Four motor leads, each up to 4.5 mm thick, pass through the hollow reducer that rolls a robot's forearm. The reducer's input and belt pulley, bored 29 mm, spin round them at up to 3,750 rpm. Design what keeps the leads off these bores.
It is fixed to the slow output: a flat adapter face, taken as datum, with a 26.2 mm bore and three M3 threads on a 37 mm circle. The pulley's far end lies 80 mm behind that face, and the heads of its screws stand out 1.5 mm further. The forearm rolls 210° either way, and the leads twist and slide a little as it does. 400 a year.

The leads should touch only something that turns slowly with them and is kind to their jackets. Acetal is both smooth and stiff enough for a long thin tube, and at this number it is turned from bar.

The tube is 26 mm outside, a 0.1 mm slip fit all round in the adapter, and so runs 1.5 mm clear of the spinning 29 mm bores. A 2 mm wall leaves a 22 mm bore. Four 4.5 mm leads bunch to about 11 mm, so they have room to twist.

It reaches 84 mm behind the datum, 4 mm past the pulley and over 2 mm past its screws' heads, so that no lead can drop on to either. Both mouths are chamfered, the front one by 1 mm, where the leads begin to coil. A flange 46 mm across and 3 mm thick takes the three M3 screws.

CAD program (OpenSCAD, mm):

```openscad
// Cable sleeve.

$fn = 96;

eps = 0.5;

CLEAR_3 = 3.4;  // M3 clearance hole
LEAD_IN = 0.5;  // chamfer at the tube's rear end, inside and outside

SLEEVE_D = 26;
SLEEVE_BORE = 22;
SLEEVE_LENGTH = 84;
SLEEVE_FLANGE = 3;
SLEEVE_FLANGE_D = 46;
SLEEVE_PCD = 37;
SLEEVE_SCREWS = 3;
BORE_CHAMFER = 1;  // at the flange face

module cable_sleeve_outline() {
    r = SLEEVE_D / 2;
    inner = SLEEVE_BORE / 2;
    flange = SLEEVE_FLANGE_D / 2;
    c = LEAD_IN;

    polygon([
        // outside
        [r - c, -SLEEVE_LENGTH],
        [r, c - SLEEVE_LENGTH],
        [r, 0],
        [flange, 0],
        [flange, SLEEVE_FLANGE],
        // inside
        [inner + BORE_CHAMFER, SLEEVE_FLANGE],
        [inner, SLEEVE_FLANGE - BORE_CHAMFER],
        [inner, c - SLEEVE_LENGTH],
        [inner + c, -SLEEVE_LENGTH]
    ]);
}

module sleeve_holes() {
    for (k = [0 : SLEEVE_SCREWS - 1])
        rotate([0, 0, k * 360 / SLEEVE_SCREWS])
            translate([SLEEVE_PCD / 2, 0, -eps])
                cylinder(d = CLEAR_3, h = SLEEVE_FLANGE + 2 * eps);
}

module cable_sleeve() {
    difference() {
        rotate_extrude() cable_sleeve_outline();
        sleeve_holes();
    }
}

cable_sleeve();
```
